Water wheel and first pinion for the timer in a pool cleaner. Datum: the timer case's floor, on the rotor's own axis; mm.

It spins on a fixed 2 mm pin that rises from a 6 mm boss 3.9 high. A jet about 4 mm across arrives 4.5 above the floor, 12 off the axis: 0.04 l/s at 3.4 m/s. We want about 1,000 rpm at 1 N mm. The pinion drives a wheel of 46 teeth, module 0.75, 20°, profile shift −0.4, centred 21 away, with teeth from 10.8 to 13.8, and must reduce 4.6:1. Another gear turns on the same pin from 14.8 up. The case wall is 19.7 from the axis, and a 6 mm post stands 21 away. Screened chlorinated water, no grease, and it must start by itself. 40,000 a year.

With only 1 N mm to work with, friction decides. I mould the rotor in acetal, which runs wet on a steel pin, with a 2.2 mm bore for easy turning.

Twelve radial vanes hang under a 32 mm disc, which leaves 2 mm to the neighbouring post. They are 7.6 mm high, so the whole jet lands on them. At 1,000 rpm a vane moves at 1.26 m/s where the jet strikes, so the torque is 0.04 × (3.4 − 1.26) × 12 = 1 N mm. The disc's top stays 0.6 mm under the big wheel.

A ratio of 4.6 to 46 teeth needs ten teeth. So few would be undercut, so the profile is shifted out by 0.4, matching the wheel. Short plain ends, 6 mm below and 5 mm above, are the only end faces that can rub, each with 0.1 mm of play. The mould parts at the disc, vanes on one side and pinion on the other.

The part in CadQuery (millimetres):

```python
"""Timer rotor. Radial vanes under a disc, and the first pinion above it.

z = 0 is the vanes' lower edge, 1 mm above the case's floor. ROTOR_Z and FIRST_WHEEL_Z are heights in the whole cleaner, whose zero lies 56.5 below that floor.
"""

from math import acos, cos, degrees, pi, radians, sin, tan
import cadquery as cq

SLIGHT = 0.6  # draft of the vanes and of the hub below the disc; the bore is straight
PINION_TEETH, SHIFT = 10, 0.4
TIMER_MODULE = 0.75
TIMER_STEP = 4
TIMER_PIN_D = 2
ROTOR_Z, ROTOR_D, ROTOR_HIGH, ROTOR_VANES = 57.5, 32, 9.2, 12
FIRST_WHEEL_Z = 67.3


def polar(radius, angle):
    return radius * cos(radians(angle)), radius * sin(radians(angle))


def involute(a):
    return tan(a) - a


def teeth(plane, module, count):
    """Involute teeth of 20 degrees, the first on +x; pinions are shifted out. A pair has 0.15 modules of backlash."""
    pressure = radians(20)
    pitch_r = module * count / 2
    base, root, tip = pitch_r * cos(pressure), pitch_r + module * (SHIFT - 1.25), pitch_r + module * (SHIFT + 0.9)

    def half(r):
        return degrees((pi / 2 - 0.075 + 2 * SHIFT * tan(pressure)) / count + involute(pressure) - involute(acos(min(base / r, 1))))

    flank = [base, base + 0.4 * (tip - base), tip]
    profile = plane.moveTo(*polar(root, -half(root)))
    for k in range(count):
        at = k * 360 / count
        up = [polar(r, at - half(r)) for r in flank]
        down = [polar(r, at + half(r)) for r in flank]
        profile = (
            profile.lineTo(*up[0])
            .threePointArc(up[1], up[2])
            .lineTo(*down[2])
            .threePointArc(down[1], down[0])
            .lineTo(*polar(root, at + half(root)))
            .lineTo(*polar(root, at + 360 / count - half(root)))
        )
    return profile.close()


disc = ROTOR_HIGH - 1.6
top = FIRST_WHEEL_Z + TIMER_STEP - 0.1 - ROTOR_Z
vane_in, vane_out = 7, ROTOR_D / 2 - 0.2

plate = cq.Workplane("XY", origin=(0, 0, disc)).circle(ROTOR_D / 2).extrude(ROTOR_HIGH - disc)
# The vanes and the hub narrow downward from the disc
vanes = (
    cq.Workplane("YX", origin=(0, 0, disc))
    .polarArray((vane_in + vane_out) / 2, 0, 360, ROTOR_VANES)
    .rect(vane_out - vane_in, 1.3)
    .extrude(disc, taper=SLIGHT)
)
hub = cq.Workplane("YX", origin=(0, 0, disc)).circle(3).extrude(disc - 3, taper=SLIGHT)
pinion = teeth(cq.Workplane("XY", origin=(0, 0, ROTOR_HIGH)), TIMER_MODULE, PINION_TEETH).extrude(top - 0.4 - ROTOR_HIGH)
collar = cq.Workplane("XY", origin=(0, 0, top - 0.4)).circle(2.5).extrude(0.4)
bore = cq.Workplane("XY").circle((TIMER_PIN_D + 0.2) / 2).extrude(top)

result = plate.union(vanes).union(hub).union(pinion).union(collar).cut(bore)
```
